Cooling air enters a drone motor through four windows in its underside. Design the guard that lies over them inside and stops a 1 mm probe while passing as much air as it can. It rests on flat spokes, between a central tube of 27 mm outside diameter and a surrounding bore of 55.6 mm, and is bonded there.

A heat sink stands on top. Its 36 radial fins, 1 mm thick, are 10° apart, counted from 0° at the lead exit. Even ones start at radius 19 mm, odd ones at 16 mm, except those at 90° and 270°, which start at 19. All run out to the bore.

Rain and grit reach it; mechanical load is only the airflow. Our turret press takes no sheet under 0.4 mm. 1,500 a year.

Wet grit calls for stainless, so I take 304 at 0.4 mm, the thinnest our press accepts, perforated with cluster punches and blackened.

Holes of 0.8 mm stop the 1 mm probe with 0.2 mm to spare. On a triangular pitch of 1.2 mm they leave webs as wide as the sheet is thick, and open 0.503/1.247 = 40% of the perforated area. Holes of 0.5 mm on a pitch of 1.0 mm would open only 0.196/0.866 = 23%. The ring is 55.4 mm outside and 27.2 inside, which leaves 0.1 mm all round at both edges. Hole centres stay between diameters 28.7 and 53.4, so both rims remain unbroken and at least 0.35 mm wide.

A hole under a fin passes little air. I therefore leave out every hole centred within 0.55 mm of a fin's line, from that fin's tip outward. The plain radial bars this leaves, at least 0.3 mm wide, give the fins something to stand on.

The model, in CadQuery:

```python
"""Screen."""

from math import atan2, cos, degrees, hypot, radians, sin, sqrt
import cadquery as cq

TUBE_D = 27
SEAT_BORE = 55.6
SCREEN_HOLE, SCREEN_PITCH, SCREEN_BAR_W, SCREEN_FIELD = 0.8, 1.2, 1.1, (28.7, 53.4)
SCREEN_T = 0.4  # the thinnest sheet that the punch press takes
SCREEN_D, SCREEN_BORE = SEAT_BORE - 0.2, TUBE_D + 0.2
LONG_FIN_R = 16
SHORT_FIN_R = 19
CUT_FINS = (9, 27)
TEETH = 36
TOOTH_ANGLE = 360 / TEETH


def polar(r, angle):
    return r * cos(radians(angle)), r * sin(radians(angle))


def fin_tip(k):
    return LONG_FIN_R if k % 2 and k not in CUT_FINS else SHORT_FIN_R


def under_fin(x, y):
    angle = degrees(atan2(y, x))
    k = round(angle / TOOTH_ANGLE)
    along, across = polar(hypot(x, y), angle - k * TOOTH_ANGLE)
    return along > fin_tip(k % TEETH) and abs(across) < SCREEN_BAR_W / 2


def screen_holes():
    """Hole centres on a triangular grid, row by row. Plain radial bars stay where the fins bear on the screen."""
    n, row_pitch = int(SCREEN_FIELD[1] / SCREEN_PITCH), SCREEN_PITCH * sqrt(3) / 2
    grid = [((i + j % 2 / 2) * SCREEN_PITCH, j * row_pitch) for j in range(-n, n) for i in range(-n, n)]
    return [p for p in grid if SCREEN_FIELD[0] <= 2 * hypot(*p) <= SCREEN_FIELD[1] and not under_fin(*p)]


screen = (
    cq.Workplane("XY")
    .circle(SCREEN_D / 2)
    .circle(SCREEN_BORE / 2)
    .pushPoints(screen_holes())
    .circle(SCREEN_HOLE / 2)
    .extrude(SCREEN_T, clean=False)
)

result = screen
```
